Round each eye of a pet robot, the removable fur mask has to be fastened to the hard face and kept off the moving eyelid. The mask comes off for cleaning, and this part comes away with it.

Datum: the eye's centre, z forward; mm.
- Socket in the face: bore 21.5, open to the front; rear edge at z −5.5.
- Behind it a plate at z −7.6. On the line through both eyes' centres, the eyelid's hub, 3.9 across, comes in from the nose side.
- Eyelid: sweeps a sphere of 9.3 radius.
- Mask: 2 thick, its back at z 7.8, sewn on by hand. It may be cut away 17.2 × 13.2 round the eye.
- Visible eye opening: 15.5 wide, 11.5 high.
- Push in by thumb, under 30 N; out by a firm pull, 30 to 60 N. Many changes.
- 40,000 a year, all alike, for left and right.

The part must flex at every coat change, so I mould it in acetal, which springs back well. It is a cap with the eye opening in its front and two curved arms, above and below, that reach into the socket.

The gap between the arms lets the ring pass over the 3.9 mm hub from the front, and its ends are rounded because the arms bend there. Each arm has a barb 8 mm wide that stands 0.35 mm past the bore. The barb's rear slope is gentle, about 22°, for an easy push in. Its front slope is about 49°, so it holds harder but still lets go. I estimate 20 N in and 45 N out, to be tested.

Inside, the cap has a round wall of 9.7 to 9.9 mm radius and a flat end at z 6.9. Above and below the opening that end is hollowed to a sphere of 9.7 mm radius, so the cap stays at least 0.4 mm off the lid. The flat front at z 7.8 carries the mask, with six 1 mm stitch holes above and below the opening. A rim 0.8 mm thick stands 1.5 mm up in the cut-out, 0.5 mm short of the mask's outer face, and keeps edge and pile away from the lid. The shape is symmetrical, so one tool serves both eyes.

The part in OpenSCAD (millimetres):

```openscad
/* Eye ring. It looks along +z from the eye's centre. The mask is sewn to its flat top, and its rim keeps the cut edge and the pile off the lid.
Two arms snap behind the face's socket, and their ramps let go when the coat is changed. */

$fn = 96;
eps = 0.01;

EYE_Y = -66;
COAT_T = 2;
EYE_SEAT = 9.8;
EYE_HOLE = [15.5, 11.5];
RIM_T = 0.8;  // the pale rim of each eye stands in the mask's cut-out
RIM_H = 1.5;
RING_R = 9.8;
RING_T = 0.9;
RING_BARB = 0.4;
RING_BARB_W = 8;
RING_RAMP = 0.3;
RING_CREST = 0.5;
RING_SLOT = 4.8;
STITCH_R = 8.4;
STITCH_D = 1;
STITCH_ANGLES = [for (side = [-1, 1], angle = [60, 90, 120]) side * angle];
SOCKET_Y = -60.5;
CARRIER_Y = -58.4;

RING_D = 2 * (RING_R + RING_T);
RING_CATCH = EYE_Y - SOCKET_Y;
RING_CREST_Z = RING_CATCH - RING_RAMP - RING_CREST;

outer = RING_R + RING_T;
end = EYE_Y - CARRIER_Y + 0.05;
top = EYE_SEAT - COAT_T;

module ellipse(rx, ry) {
    scale([rx, ry]) circle(r = 1);
}

// They part the two arms, whose roots are rounded.
module ring_slots() {
    low = -10;
    high = RING_SLOT / 2;
    w0 = RING_SLOT / 2 + 0.7;
    w1 = w0 - (high - low) * tan(3);
    r = RING_SLOT / 2 - 0.2;
    rotate([90, 0, 90])
        linear_extrude(height = 30, center = true)
            offset(r = r) offset(delta = -r)
                polygon([[-w0, low], [w0, low], [w1, high], [-w1, high]]);
}

module ring_body() {
    rotate_extrude()
        polygon([
            [0, top], [outer - 1.2, top], [outer - 0.1, top - 1.1],
            [outer + 0.05, RING_CATCH],
            [outer + RING_BARB, RING_CREST_Z + RING_CREST],
            [outer + RING_BARB, RING_CREST_Z],
            [outer - 0.1, end], [RING_R + 0.08, end],
            [RING_R - 0.1, top - 1.5], [RING_R - 0.7, top - RING_T],
            [0, top - RING_T]
        ]);
}

// the barb stands only in the middle of each arm
module barb_cut() {
    translate([0, 0, end - eps])
        linear_extrude(height = RING_CATCH - end + eps)
            difference() {
                circle(r = outer + 1);
                circle(r = outer + 0.05);
                square([RING_BARB_W, 2 * RING_D], center = true);
            }
}

difference() {
    union() {
        difference() {
            ring_body();
            barb_cut();
        }
        translate([0, 0, top - eps])
            linear_extrude(height = RIM_H + eps)
                ellipse(EYE_HOLE[0] / 2 + RIM_T, EYE_HOLE[1] / 2 + RIM_T);
    }
    sphere(r = RING_R - 0.1);
    linear_extrude(height = outer) {
        ellipse(EYE_HOLE[0] / 2, EYE_HOLE[1] / 2);
        for (angle = STITCH_ANGLES)
            rotate(angle) translate([STITCH_R, 0]) circle(d = STITCH_D);
    }
    ring_slots();
}
```
